A laptop lies on a sloping shelf behind a robot's shoulders. A lip stops it sliding down; this part stops it sliding off sideways, one at each side.

Heights are from the shelf's top, widths from its middle. Lengths from the lip start where its bend begins, 2.5 mm short of the upright face that the laptop meets.

- The shelf has a flange turned down at each side, outer face at 136 mm, 32 mm deep. M4 screws with nuts can pass it 20 mm down, at 62 and 98 mm from the lip.
- The laptop is 330 mm wide and 25 mm thick, and lies on 1 mm rubber strips.
- Its side sockets begin 144 mm from the lip and must stay free.
- A knock may push it sideways with 35 N.
- The laptop must lift out without tools.
- Two a year, indoors.

The tab has to step out from the flange at 136 mm to the laptop's side at 165, then rise. One strip of 2 mm 5052 sheet does that as a Z, laser cut, bent twice and painted black.

The upright's inner face stands at 166 mm, 1 mm off the laptop, and rises 14 mm above the shelf. That covers about half the laptop's thickness, so it still lifts straight out. The level part runs 2 mm below the shelf's top and doesn't carry the laptop.

The strip is 60 mm wide, from 50 to 110 mm behind the lip, which leaves 34 mm to the first socket. If 35 N pushes at the very top, the lever to the screws is 34 mm. That makes 1.2 N m on the section through the two 4.5 mm holes, about 35 MPa, well under this sheet's yield.

CAD program (CadQuery, mm):

```python
"""Small laptop tab. x = 0 is the shelf's middle and z = 0 its top, but y = 0 is the tab's own middle, 80 mm behind the start of the lip's bend; +y points to the lip."""

import cadquery as cq

CLEAR = {2: 2.4, 2.5: 2.9, 3: 3.4, 4: 4.5, 5: 5.5, 6: 6.6, 8: 9}  # ISO 273 medium

SHELF_HALF_W = 134
SHELF_FLANGE = 32
SHELF_SCREW_Z = -20
TAB_Y, TAB_SCREW_Y, TAB_RISE = (-110, -50), (-98, -62), 14
LAPTOPS = {"large": (376, 256, 33), "small": (330, 228, 25)}

laptop = LAPTOPS["small"]

t = 2
radius = 1.25 * t  # inside of the bends
flange, side, middle = SHELF_HALF_W + 2, laptop[0] / 2 + 1, sum(TAB_Y) / 2

near = cq.selectors.NearestToPointSelector
tab = (
    cq.Workplane("XZ")
    .polyline([
        (flange + t, -SHELF_FLANGE),
        (flange + t, -4),
        (side + t, -4),
        (side + t, TAB_RISE),
        (side, TAB_RISE),
        (side, -4 + t),
        (flange, -4 + t),
        (flange, -SHELF_FLANGE),
    ])
    .close()
    .extrude((TAB_Y[1] - TAB_Y[0]) / 2, both=True)
    .edges(near((flange + t, 0, -4)) + near((side, 0, -4 + t)))
    .fillet(radius)
    .edges(near((flange, 0, -4 + t)) + near((side + t, 0, -4)))
    .fillet(radius + t)
)

holes = (
    cq.Workplane("YZ", origin=(flange, 0, 0))
    .pushPoints([(y - middle, SHELF_SCREW_Z) for y in TAB_SCREW_Y])
    .circle(CLEAR[4] / 2)
    .extrude(t)
)

result = tab.cut(holes)
```
